Each wheel of a hand cart turns on a fixed spindle that sticks out of a 25 mm square steel tube, through 16 mm holes in both its walls. The wheel brings two ball bearings of 16 mm bore, 52 mm over their outer faces; their inner rings are 23 mm across and must be the only thing touched. The wheel needs 0.5 to 2 mm of end play and must come off for repair. The tyre's middle lies 43 mm from the inner bearing's face, and the tyre reaches 42 mm to either side of its middle. It carries 1,030 N, in mud and water. With four wheels a cart, the maker needs 240,000 spindles a year.

At 240,000 a year this is a cold-headed part, in C10C wire, which also welds well. A 25 mm tail runs through both walls of the tube and is plug welded. Next comes a collar, 22 mm across and 24 mm long, with a fillet weld round its foot. Without the collar the tyre could run within 1 mm of the tube. At 22 mm it touches only the bearing's 23 mm inner ring.

The journal is 15.7 mm, so that it still slides into a 16 mm bearing after powder coating. It ends 89 mm from the tube. A 3.2 mm cross hole at 82.1 mm takes a split pin behind a 3 mm washer, and leaves the wheel 1.5 mm of play.

The journal is most stressed where it leaves the collar, 44 mm from the tyre's middle: 1,030 N × 44 mm on a 15.7 mm bar gives about 120 MPa. A 0.5 mm radius eases that corner.

CAD program (OpenSCAD, mm):

```openscad
// Stub. The collar spaces the wheel, stiffens the root and takes a fillet weld; the tail is plug welded.

$fn = 96;

AXLE = 25;
STUB_D = 15.7;
STUB_OUT = 89;
SPLIT_D = 3.2;
COLLAR_D = 22;
COLLAR_L = 24;
COLLAR_R = 0.5;
STUB_CHAMFER = 0.5;
HUB_IN = -41;
HUB_OUT = 7;
BEARING_FLANGE_T = 1.5;
BEARING_PROUD = 0.5;
END_PLAY = 1.5;
BEARING_FACE = BEARING_FLANGE_T + BEARING_PROUD;
WHEEL_OUT = COLLAR_L + END_PLAY / 2 + BEARING_FACE - HUB_IN;
WASHER_OUT = WHEEL_OUT + HUB_OUT + BEARING_FACE + END_PLAY / 2;
SPLIT_OUT = WASHER_OUT + 3 + SPLIT_D / 2;

module stub() {
    r = STUB_D / 2;
    rotate_extrude()
        polygon(concat(
            [
                [0, -AXLE],
                [r - STUB_CHAMFER, -AXLE],
                [r, -AXLE + STUB_CHAMFER],
                [r, 0],
                [COLLAR_D / 2, 0],
                [COLLAR_D / 2, COLLAR_L]
            ],
            // the root of the stub, where it leaves the collar
            [for (a = [270:-7.5:180])
                [r + COLLAR_R + COLLAR_R * cos(a), COLLAR_L + COLLAR_R + COLLAR_R * sin(a)]],
            [
                [r, STUB_OUT - STUB_CHAMFER],
                [r - STUB_CHAMFER, STUB_OUT],
                [0, STUB_OUT]
            ]
        ));
}

module split_hole() {
    translate([0, 0, SPLIT_OUT])
        rotate([90, 0, 0])
            cylinder(d = SPLIT_D, h = 2 * STUB_D, center = true);
}

difference() {
    stub();
    split_hole();
}
```
